Two lugs hang a toy digger's bucket on its hinge and take the push of the ram that curls it. With the M3 hinge as datum, the ram's M3 pin is at (22, 0) and loads each lug with 7.5 N. Two bucket plates, 2.5 mm thick, meet at a right angle below. One has its outer face at y −8.2, from x −3.7 to 13.3, and a 6 mm slot centred at x 4.8. The other has its outer face at x 15.8, from y −8.2 to −25.2, and a 6 mm slot centred at y −16.7.

The ram ends in a disc 14.5 mm across and 1.5 mm thick, centred 11.5 mm from its pin and reaching across both lugs, whose inner faces are 7.6 mm apart. At full curl the ram's axis rises 25° from the pin towards the hinge side. 40,000 a year.

The lug sits over the corner of the bucket, with a tab into each plate. Two tabs at right angles resist the ram's turning effort in shear and don't leave it to glue on an edge. The outline is laser cut from 2.5 mm plywood, since both pins load it in its own plane.

The top edge is set by the ram's disc, which would strike a straight edge between the pins at full curl. A hollow of 7.2 mm radius clears it by about 0.2 mm, which is tight. At its lowest the hollow still leaves 6.7 mm of depth above the plate. There 7.5 N × 11 mm ÷ (2.5 × 6.7²/6) is 4.4 MPa.

Both ends are rounded to 5.2 mm radius, which leaves 3.6 mm round the 3.2 mm holes. On the ram's side the edge runs down to a heel beside the second plate and backs its tab.

CAD program (FreeCAD, mm):

```python
"""Bucket lug."""

import math

import FreeCAD as App
import Part
from FreeCAD import Vector

PLY = 2.5  # basswood model plywood, within 0.2
LEAD = 0.5  # lead-in at the corners of the tabs
CORNER = 1.5
PIN_HOLE = 3.2  # an M3 screw runs in it
BUCKET_LEVER = 22
LUG_R = 5.2
LUG_HEEL = 4.8
LUG_VALLEY = 7.2
BUCKET_TOP, BUCKET_BACK, HEAD_PLATE_L, FINGER = -8.2, 15.8, 17, 6


def polar(r, angle):
    return Vector(r * math.cos(math.radians(angle)), r * math.sin(math.radians(angle)), 0)


HEAD_SEATS = [
    App.Placement(Vector(BUCKET_BACK - PLY - HEAD_PLATE_L / 2, BUCKET_TOP - PLY, 0), App.Rotation()),
    App.Placement(Vector(BUCKET_BACK - PLY, BUCKET_TOP - HEAD_PLATE_L / 2, 0), App.Rotation(Vector(0, 0, 1), -90)),
]

heel = Vector(BUCKET_BACK + LUG_HEEL, BUCKET_TOP - HEAD_PLATE_L + CORNER, 0)
blend = math.degrees(math.acos(BUCKET_LEVER / 2 / (LUG_R + LUG_VALLEY)))
pin = Vector(BUCKET_LEVER, 0, 0)
hinge_top, pin_top = polar(LUG_R, blend), polar(LUG_R, 180 - blend) + pin
pin_side = polar(LUG_R, -16) + pin
hinge_side = Vector(-LUG_R, 0, 0)
valley = Vector(BUCKET_LEVER / 2, (LUG_R + LUG_VALLEY) * math.sin(math.radians(blend)) - LUG_VALLEY, 0)

outline = Part.makePolygon([
    pin_side,
    heel,
    Vector(BUCKET_BACK, heel.y, 0),
    Vector(BUCKET_BACK, BUCKET_TOP, 0),
    Vector(BUCKET_BACK - PLY - HEAD_PLATE_L, BUCKET_TOP, 0),
    hinge_side,
]).Edges
outline += [
    Part.Arc(hinge_side, polar(LUG_R, 90), hinge_top).toShape(),
    Part.Arc(hinge_top, valley, pin_top).toShape(),  # clears the thumb disc when the bucket is curled
    Part.Arc(pin_top, polar(LUG_R, 90) + pin, pin_side).toShape(),
]
lug = Part.Face(Part.Wire(outline)).extrude(Vector(0, 0, PLY))

tab = Part.makeBox(FINGER, 2 * PLY, PLY, Vector(-FINGER / 2, 0, 0))
tab = tab.makeFillet(LEAD, [e for e in tab.Edges if e.BoundBox.ZLength > PLY / 2])
lug = lug.multiFuse([tab.transformed(seat.toMatrix()) for seat in HEAD_SEATS]).removeSplitter()

for center in (Vector(0, 0, 0), pin):
    lug = lug.cut(Part.makeCylinder(PIN_HOLE / 2, PLY + 2, center - Vector(0, 0, 1)))

result = lug
Part.show(result)
```
